Teachers swap the cell of a classroom robot by hand. This part holds it on the circuit board. Datum: board top, middle of the cell; x along the cell.

- Cell 18.4 mm across, 65 to 69 mm long. It goes in from above and stays in when the robot is turned over.
- A 0.25 mm spring contact at each end: back at x = ±37.5, foot 1.4 above the board, 6.8 wide, with wings 8.2 wide and 9 high. A 1.4 wide tongue, 2.2 to 7.2 above the foot, springs outward. Each pushes outward with up to 10 N, and its tail enters the board below it.
- No cell may pass x = ±34.6, or it crushes a contact.
- Board 1.6 thick, with 2.5 mm holes at (-24, 3) and (20, -3).
- The cell presses a soft pad, 6 x 4 x 2, on a thermistor at x = -19.
- Room: x ±42, y -11.3 to 12.5, height 38. Over the middle 25 mm it runs on to y = 27, which leaves way for a finger. On the other side stands the micro:bit's socket, 15 high, with its back at y = -11.8.
- 30,000 a year.

The cell has to snap in and out many times, so I mould the holder in PP, which bends without cracking. Four lips stand 17.6 mm apart above the cell's axis. The 18.4 mm cell springs them by 0.4 mm a side, and they hold it with an estimated 15 N against its weight of 0.45 N. Openings in the cheeks let the core form the lips' undersides.

The side walls drop to 6.4 mm over the middle 25 mm, below the cell's axis at 10.6, so a finger reaches under its widest part from the +y side. On the other side the micro:bit's socket leaves only 2.6 mm beside the cell, too little for a finger. The 1.4 mm floor has a window for the pad, which the cell squeezes from 2 to 1.4 mm.

Guides beside each contact stop the cell at 34.6 mm. Behind them a groove 8.3 wide takes the contact's wings, and a window in the end wall catches its tongue; slides in the mould form the windows. Two 2.4 mm pegs are heat-staked under the board. Their unlike places allow only one way round.

The part in CadQuery (millimetres):

```python
"""Cell holder. An open trough for an 18650 cell; z = 0 lies on the board."""

from math import radians, tan
import cadquery as cq

SIDES = (1, -1)  # signs of the two ends along x, or of the two sides along y
DRAFT, SHUT_OFF = 0.6, 3  # degrees: on moulded walls, and where a mould's halves close on each other
BOARD_T = 1.6
TAG_SLOT = (0.7, 1.9)  # the board's plated slot for a contact's tail: width, length
CELL_D, CELL_LONGEST = 18.4, 69  # 18650 cell standard: 65 long when bare, up to 69 with a button or a protection disc
HOLDER_L = 77
HOLDER_W = 21.2
HOLDER_H = 21
HOLDER_END_T = 2
HOLDER_CORNER_R = 1.8
HOLDER_FLOOR, HOLDER_FLAT, HOLDER_SKIN, CELL_PLAY = 1.4, 9.6, 1.3, 0.2
HOLDER_SIDE = [(27, 15, 3), (23, 11.5, 3), (13.5, 11.5, 1.5), (12.5, 6.4, 0.5)]  # top edge of a side wall: x, z, radius
HOLDER_INSIDE = HOLDER_L / 2 - HOLDER_END_T
BAND_W, BAND_T = 10, 0.6  # raised band down each end wall, behind the contact's pocket
HOLDER_WINDOWS = [(6, 2, 5.5), (16, 1.6, 2)]  # in the end walls: z, width, height
GUIDE_T, GUIDE_H, GUIDE_PLAY = 1.4, 19, 0.2  # the guides stop a cell before it overbends a leaf
LIP_X, LIP_L, LIP_GAP, LIP_Z = 29.5, 3, 17.6, (11, 13.3, 14.9)  # four lips over the cell's axis hold it with about 15 N: root, crest, top
PEG_D = 2.4
PEG_HEAD_D = 4.2
PEG_HEAD_H = 1.2
PEGS = [(-24, 3), (20, -3)]  # unlike, so that the holder goes on one way only
PAD_X = -19
PAD_L = 6
PAD_W = 4
PAD_GRIP = 0.2
CONTACT_X = 37.5
CONTACT_W = 6.8
CONTACT_T = 0.25
WING_W = 0.7
WING_PLAY = 0.05


def mirrored(half):
    """A whole outline from its half at +x."""
    return half + [(-x, y, r) for x, y, r in reversed(half)]


def rounded(corners):
    """A sketch through corners (x, y, radius)."""
    points = [(x, y) for x, y, _ in corners]
    outline = cq.Sketch().polygon(points + points[:1])
    for x, y, r in corners:
        if r:
            outline = outline.reset().vertices(cq.selectors.NearestToPointSelector((x, y, 0))).fillet(r).reset()
    return outline


def prism(plane, half, *outlines, middle=0):
    """Outlines extruded by half to each side of the middle, which is measured along the plane's normal."""
    return cq.Workplane(plane).workplane(offset=middle - half).placeSketch(*outlines).extrude(2 * half)


def holder_window(z, width, height):
    return rounded(mirrored([(width / 2, z - height / 2, 0.4), (width / 2, z + height / 2, 0.4)]))


def holder_hollows():
    """What is cored out under the holder's cheeks"""
    skirt, foot = HOLDER_W / 2 - HOLDER_SKIN, HOLDER_FLAT / 2 + 0.6
    cores = [rounded([(s * foot, 0, 0), (s * skirt, 0, 0), (s * (skirt - 0.1), skirt - 0.1 - foot, 0.5)]) for s in SIDES]
    ends = cq.Workplane("XY").rect(2 * HOLDER_INSIDE - 1, 2 * HOLDER_W).extrude(HOLDER_H, taper=2 * DRAFT)
    return prism("YZ", HOLDER_INSIDE, *cores).intersect(ends)


def lip_windows():
    """The ways through the cheeks by which the lips' undersides are moulded"""
    root, crest, _ = LIP_Z
    wall, inner = (CELL_D + CELL_PLAY) / 2 + 0.15, LIP_GAP / 2 - 0.6
    lean = crest * tan(radians(SHUT_OFF))
    across = [
        rounded([(s * (inner - lean), 0, 0), (s * (wall + root * tan(radians(DRAFT))), 0, 0), (s * wall, root, 0),
                 (s * LIP_GAP / 2, crest, 0), (s * inner, crest, 0)])
        for s in SIDES
    ]
    half = [(LIP_L / 2 + 0.1 + lean, 0, 0), (LIP_L / 2 + 0.1, crest, 0)]
    along = [rounded([(s * LIP_X + x, z, r) for x, z, r in mirrored(half)]) for s in SIDES]
    return prism("YZ", HOLDER_INSIDE, *across).intersect(prism("XZ", HOLDER_W, *along))


staked = True

lean = HOLDER_H * tan(radians(DRAFT))
inner = (CELL_D + CELL_PLAY) / 2
knee = HOLDER_FLOOR + inner - HOLDER_FLAT / 2
stop, way, wing = (CELL_LONGEST + CELL_PLAY) / 2, CONTACT_W / 2 + GUIDE_PLAY, CONTACT_W / 2 + WING_W + WING_PLAY

# flat floor, 45 degree cheeks, and the side walls cut down for the fingers
trough = rounded(mirrored([(HOLDER_FLAT / 2, HOLDER_FLOOR, 1), (inner, knee, 0), (inner + lean, HOLDER_H + 1, 0)]))
fingers = rounded(mirrored([(HOLDER_L / 2, HOLDER_H + 1, 0), (HOLDER_L / 2, HOLDER_SIDE[0][1], 0), *HOLDER_SIDE]))
ends = rounded(mirrored([(HOLDER_INSIDE, HOLDER_FLOOR, 0), (HOLDER_INSIDE + lean, HOLDER_H + 1, 0)]))
room = (
    prism("YZ", HOLDER_L / 2, trough)
    .union(prism("XZ", HOLDER_W, fingers))
    .intersect(prism("XZ", HOLDER_W, ends))
)

plan = rounded(mirrored([
    (HOLDER_L / 2, -HOLDER_W / 2, 0.8),
    (HOLDER_L / 2, -BAND_W / 2, 0),
    (HOLDER_L / 2 + BAND_T, -BAND_W / 2, 0),
    (HOLDER_L / 2 + BAND_T, BAND_W / 2, 0),
    (HOLDER_L / 2, BAND_W / 2, 0),
    (HOLDER_L / 2, HOLDER_W / 2, 0.8),
]))
section = rounded(mirrored([(HOLDER_W / 2 + 0.3, 0, 0), (HOLDER_W / 2 - 0.3, HOLDER_H, HOLDER_CORNER_R)]))
holder = (
    cq.Workplane("XY")
    .placeSketch(plan)
    .extrude(HOLDER_H, taper=DRAFT)
    .intersect(prism("YZ", HOLDER_L, section))
    .cut(room)
    .cut(holder_hollows())
)

for s in SIDES:
    lips = [
        rounded([(k * (inner + 0.5), LIP_Z[0], 0), (k * (inner + 0.15), LIP_Z[0], 0), (k * LIP_GAP / 2, LIP_Z[1], 0), (k * (inner + 0.2), LIP_Z[2], 0)])
        for k in SIDES
    ]
    holder = holder.union(prism("YZ", LIP_L / 2, *lips, middle=s * LIP_X))

    # guides beside the contact
    guides = (
        cq.Workplane("XY", origin=(0, 0, HOLDER_FLOOR - 0.2))
        .pushPoints([(s * (stop + CONTACT_X) / 2, k * (way + GUIDE_T / 2)) for k in SIDES])
        .rect(CONTACT_X - stop, GUIDE_T)
        .extrude(GUIDE_H - HOLDER_FLOOR, taper=DRAFT)
    )
    holder = holder.union(guides)

    # the contact's dovetail pocket
    pocket = [(way - 0.1, HOLDER_INSIDE - 0.2, 0), (wing, CONTACT_X - CONTACT_T - WING_PLAY, 0), (wing, CONTACT_X, 0)]
    bottom = cq.Wire.makePolygon([cq.Vector(s * x, y, HOLDER_FLOOR) for y, x, _ in mirrored(pocket)], close=True)
    top = bottom.offset2D(lean, "intersection")[0].moved(cq.Location((0, 0, HOLDER_H)))
    holder = holder.cut(cq.Workplane(obj=cq.Solid.makeLoft([bottom, top])))

    windows = [holder_window(*window) for window in HOLDER_WINDOWS]
    holder = holder.cut(prism("YZ", HOLDER_END_T / 2, *windows, middle=s * (CONTACT_X + HOLDER_END_T / 2)))

    # way for the solder tail
    holder = holder.cut(
        cq.Workplane("XY", origin=(s * (CONTACT_X - 0.5), 0, 0))
        .box(1, TAG_SLOT[1], HOLDER_FLOOR, centered=(True, True, False))
    )

holder = holder.cut(lip_windows())
holder = holder.cut(
    cq.Workplane("XY", origin=(PAD_X, 0, 0))
    .box(PAD_L - PAD_GRIP, PAD_W - PAD_GRIP, HOLDER_FLOOR, centered=(True, True, False))
)

# as moulded, a peg is longer by what makes its head
peg_l = BOARD_T + (0 if staked else PEG_HEAD_H * (PEG_HEAD_D / PEG_D) ** 2)
holder = holder.union(cq.Workplane("XY").pushPoints(PEGS).circle(PEG_D / 2).extrude(-peg_l))
if staked:
    heads = cq.Workplane("XY", origin=(0, 0, -BOARD_T)).pushPoints(PEGS).circle(PEG_HEAD_D / 2).extrude(-PEG_HEAD_H)
    holder = holder.union(heads)
else:
    holder = holder.faces("<Z").edges().chamfer(0.3)

result = holder
```
